Air that a fan has drawn into a cabinet cooler must not leak out round its removable cover before it reaches the coil. With x from the middle of the case and z from 20 mm below it, the cover's flat back stands 1.4 mm off the case's lips, which fill x ±223, z 20 to 765 to a width of 13.5 mm (17 at the foot), and off an electrical box's lid at x 40 to 208.5, z 500 to 745. Two ribs 20 mm wide, at z 235.5 and 429.5, stand 0.8 mm out of the cover's back towards the lips, as far as x ±218. Windows in the cover open onto that lid within x 67.5 to 189.5, z 521.5 to 689.5, and steel rings 8 mm across keep the gap at x ±215.5 (z 167, 357, 547, 737), x 0 (z 757.5), x 0 and ±180 (z 30.5) and x 48.5 and 202.5 (z 527.5, 672.5); make 3,000 a year.

Two leaks need closing: the cover's edge and its windows. One sheet of closed-cell foam does both, as a frame with a second loop round the box lid, so there are no joints between strips.

The foam is 2 mm thick. In a gap of 1.4 it is squeezed by 30%, enough to follow folded sheet, while the steel rings take the screws' force. Where the cover's two ribs cross the side bands the gap is only 0.6 and the foam is squeezed by 70%, so it must be a soft grade. It will take a set there, but as it stays on the cover, the same spots lie on the ribs each time. Sixteen 8 mm holes let those rings through.

The frame measures 444 x 743 mm, with bands 12.5 mm wide at the sides and top and 16 at the foot. Round the lid the loop is 15 mm wide at the left and 7 below. At the right and above it runs on to the case's edge, 26 mm wide, because it must bridge gaps of 1 and 6.5 mm between lid and lips.

Die-cutting makes the whole outline and its holes in one stroke, and an adhesive face holds the gasket on the cover whenever that is taken off.

The part in build123d (millimetres):

```python
"""Panel gasket."""

from build123d import *

WIDTH = 446
HEIGHT = 745
SHEET = 1.0
FLANGE = 20
SIDE = WIDTH / 2
BOTTOM = FLANGE
TOP = FLANGE + HEIGHT
FRONT = 2.4
LIP = 13.5
BASE_RIM = 17
BASE_HOLE_Z = BOTTOM + 10.5
SPACER_RING = (8, 6, FRONT - SHEET)
SCREW_INSET = 7.5
PANEL_SCREW_TOP, PANEL_SCREW_PITCH = 737, 190
PANEL_GASKET = 2
FOOT_RIVET_X = (-180, 0, 180)
BOX_LEFT, BOX_RIGHT, BOX_BOTTOM, BOX_TOP, BOX_FLANGE = 40, 211, 500, 745, 15
LID_SCREW_X = (48.5, 202.5)
LID_SCREW_Z = (527.5, 672.5)
RIGHT = (1, 0, 0)
INDOORS = (0, -1, 0)
OUTDOORS = (0, 1, 0)


def seat(x, y, z, facing):
    """A place on a face, its z pointing out of the work."""
    return Location(Plane((x, y, z), x_dir=OUTDOORS if facing[0] else RIGHT, z_dir=facing))


def front(at, y=0):
    return seat(at[0], y, at[1], INDOORS)


SCREW_X = SIDE - SCREW_INSET
PANEL_SCREWS = {
    "hood": [front((SCREW_X, PANEL_SCREW_TOP - k * PANEL_SCREW_PITCH)) for k in range(4)] + [front((0, TOP - SCREW_INSET))],
    "side": [front((-SCREW_X, PANEL_SCREW_TOP - k * PANEL_SCREW_PITCH)) for k in range(4)],
    "base": [front((x, BASE_HOLE_Z)) for x in FOOT_RIVET_X],
    "box": [front((x, z)) for x in LID_SCREW_X for z in LID_SCREW_Z],
}


def every(groups):
    return [place for places in groups.values() for place in places]


def between(x0, x1, z0, z1, mode=Mode.ADD):
    with Locations((x0, z0)):
        Rectangle(x1 - x0, z1 - z0, align=Align.MIN, mode=mode)


def spots(places):
    return [(p.position.X, p.position.Z) for p in places]


edge = SIDE - SHEET
with BuildPart() as gasket:
    with BuildSketch(Plane.XZ.offset(-SHEET)):
        between(-edge, edge, BOTTOM + SHEET, TOP - SHEET)
        between(LIP - SIDE, SIDE - LIP, BOTTOM + BASE_RIM, TOP - LIP, Mode.SUBTRACT)
        between(BOX_LEFT, edge, BOX_BOTTOM, TOP - SHEET)
        between(BOX_LEFT + BOX_FLANGE, BOX_RIGHT - BOX_FLANGE, BOX_BOTTOM + 7, BOX_TOP - 7, Mode.SUBTRACT)
        with Locations(*spots(every(PANEL_SCREWS))):
            Circle(SPACER_RING[0] / 2, mode=Mode.SUBTRACT)
    extrude(amount=-PANEL_GASKET)

result = gasket.part
```
